This part is the robot's half of a charging joint: a sprung finger of the dock presses on its front face.

- Current 7 A at 24 V, several dockings a day, indoors, for years. The face must not tarnish.
- The finger presses with 10 N and may land up to 12 mm to either side of the middle.
- Datum: the flat insulating wall on which the back of the part rests. The front face lies 13 mm in front of it.
- Two M3 screws come through the wall, 12 mm to either side of the middle. A third M3 stud, in the middle, is the terminal and clamps on the back. They reach in by up to 6 mm.
- The part stands in a window 36 mm wide and 8 mm high, in a skirt that moves fore and aft; it must not touch.
- Quantity: 6,000 a year.

A plain block does the job: 34 mm wide, 6 mm high and 13 mm deep. It leaves 1 mm all round in the window and gives the finger 17 mm to either side of the middle, 5 mm more than it needs.

The size suits flat bar drawn to 34 × 6 mm. Each saw cut across the bar makes one contact, and no milling follows. Brass C360 conducts well and cuts and taps cleanly. Tumbling takes off the sawn edges, and nickel plating keeps the face from tarnishing.

The back has three M3 threads, 7 mm deep, 12 mm apart. With the drill's run-out the holes go 8.5 mm deep and leave 4.5 mm of solid metal behind the face. The middle thread takes the terminal, so the current passes from brass to brass and the fixing screws only hold the part.

CAD program (build123d, mm):

```python
"""Charging contact."""

from math import radians, tan
from build123d import *

CONTACT = (34, 6)
CONTACT_L = 13
CONTACT_PITCH = 24


def slope(angle):
    return tan(radians(angle))


def rod(at, along, d, length, taper=0):
    """A round boss or hole from a point; it widens by the taper, in degrees a side."""
    plane = Plane(at, z_dir=along)
    return Solid.make_cone(d / 2, d / 2 + length * slope(taper), length, plane) if taper else Solid.make_cylinder(d / 2, length, plane)


def cut(tools):
    add(tools, mode=Mode.SUBTRACT)


NY = (0, -1, 0)
COARSE = {3: 0.5, 4: 0.7, 5: 0.8, 6: 1}  # ISO 261


def blind_thread(at, along, size, depth):
    return [rod(at, along, size, depth), rod(at, along, size - COARSE[size], depth + 3 * COARSE[size])]


with BuildPart() as contact:
    Box(CONTACT[0], CONTACT_L, CONTACT[1], align=(Align.CENTER, Align.MAX, Align.CENTER))
    cut([tool for s in (-1, 0, 1) for tool in blind_thread((s * CONTACT_PITCH / 2, 0, 0), NY, 3, 7)])

result = contact.part
```
